Two worm drives in each robot's camera head, 200 a year in all, need a bracket that holds the worm beside its wheel. Measured from the wheel's axis, which stands square on a flat mounting face, the worm's axis runs 33.05 mm away and 15 above the face. Its two 8 × 19 × 6 bearings have their outer faces 28 mm to either side of the wheel's axis, and cover plates hold them in with M3 screws 8.5 mm across and 10.5 up or down from the worm. The wheel is 52.6 mm across. The face offers two M4 threads, 51.5 mm out and 10 to either side, and a 3 mm pin hole 51 out and 21 to one side. Backlash must be set at assembly, and the worm thrusts with up to 500 N.

Both bearings must share one axis, so I mill the bracket from one block of 6061 and bore both seats in line, 0.015 mm under the bearings' size for a light press.

Two ears, 8 mm thick, stand on a 5 mm base. Their inner corners lie 28.7 mm from the wheel's axis, against a wheel radius of 26.3. The thrust acts 10 mm above the base: 5 N m on a root of 17.5 × 8 mm, or about 27 MPa.

For the backlash, the base swings on a single pressed-in pin. The M4 screws have 4.5 mm holes. The farther one is 31 mm from the pin, so its 0.25 mm of play lets the mesh, 21 mm along, move by about 0.17 mm each way before the screws clamp it. Three M3 threads in each ear take the cover plates; the plate away from the motor uses only two.

The part in CadQuery (millimetres):

```python
"""Worm carrier. The wheel's axis is z; the worm's axis runs along x at z = 0, and the mounting face lies at z = -15."""

import cadquery as cq

WORM_BEARING = (8, 19, 6)
WORM_Y = -33.05
DRIVE_BASE = -15
EAR_IN = 20
EAR_OUT = 28
CARRIER_T = 5
WORM_SEAT = WORM_BEARING[1] - 0.015
DOWEL_PRESS = 0.02
EAR_HOLES = [(WORM_Y + 8.5, -10.5), (WORM_Y - 8.5, 10.5), (WORM_Y + 8.5, 10.5)]
CARRIER_SCREWS, CARRIER_DOWELS = [(-10, -51.5), (10, -51.5)], [(-21, -51)]
CLEAR = {2.5: 2.9, 3: 3.4, 4: 4.5, 5: 5.5, 6: 6.6, 8: 9}

seat = WORM_SEAT / 2
ear_x = (EAR_IN + EAR_OUT) / 2

ears = (
    cq.Workplane("XY")
    .pushPoints([(-ear_x, WORM_Y), (ear_x, WORM_Y)])
    .box(EAR_OUT - EAR_IN, 25, -2 * DRIVE_BASE)
)
carrier = (
    cq.Workplane("XY", origin=(0, 0, DRIVE_BASE))
    .moveTo(0, (-57 - 28) / 2)
    .rect(2 * EAR_OUT, 57 - 28)
    .extrude(CARRIER_T)
    .edges("|Z and <Y")
    .fillet(6)
    .union(ears)
)

# the inner corners between the plate's edge and the ears
carrier = (
    carrier.edges("|Z")
    .filter(lambda e: abs(e.Center().y + 28) < 0.01 and abs(abs(e.Center().x) - EAR_IN) < 0.01)
    .fillet(6.5)
)

for s in (1, -1):
    bearing_seat = (
        cq.Workplane("XY", origin=(0, WORM_Y, 0))
        .polyline([
            (s * EAR_OUT, 0),
            (s * EAR_OUT, seat + 0.3),
            (s * (EAR_OUT - 0.3), seat),
            (s * (EAR_OUT - 9), seat),
            (s * (EAR_OUT - 9), 0),
        ])
        .close()
        .revolve(360, (0, 0, 0), (1, 0, 0))
    )
    ear_holes = (
        cq.Workplane("YZ", origin=(s * EAR_OUT, 0, 0))
        .pushPoints(EAR_HOLES)
        .circle(3 / 2)  # M3
        .extrude(-s * (EAR_OUT - EAR_IN))
    )
    carrier = carrier.cut(bearing_seat).cut(ear_holes)

plate_top = cq.Workplane("XY", origin=(0, 0, DRIVE_BASE + CARRIER_T))
screws = plate_top.pushPoints(CARRIER_SCREWS).circle(CLEAR[4] / 2).extrude(-CARRIER_T)
dowels = plate_top.pushPoints(CARRIER_DOWELS).circle((3 - DOWEL_PRESS) / 2).extrude(-CARRIER_T)

result = carrier.cut(screws).cut(dowels)
```
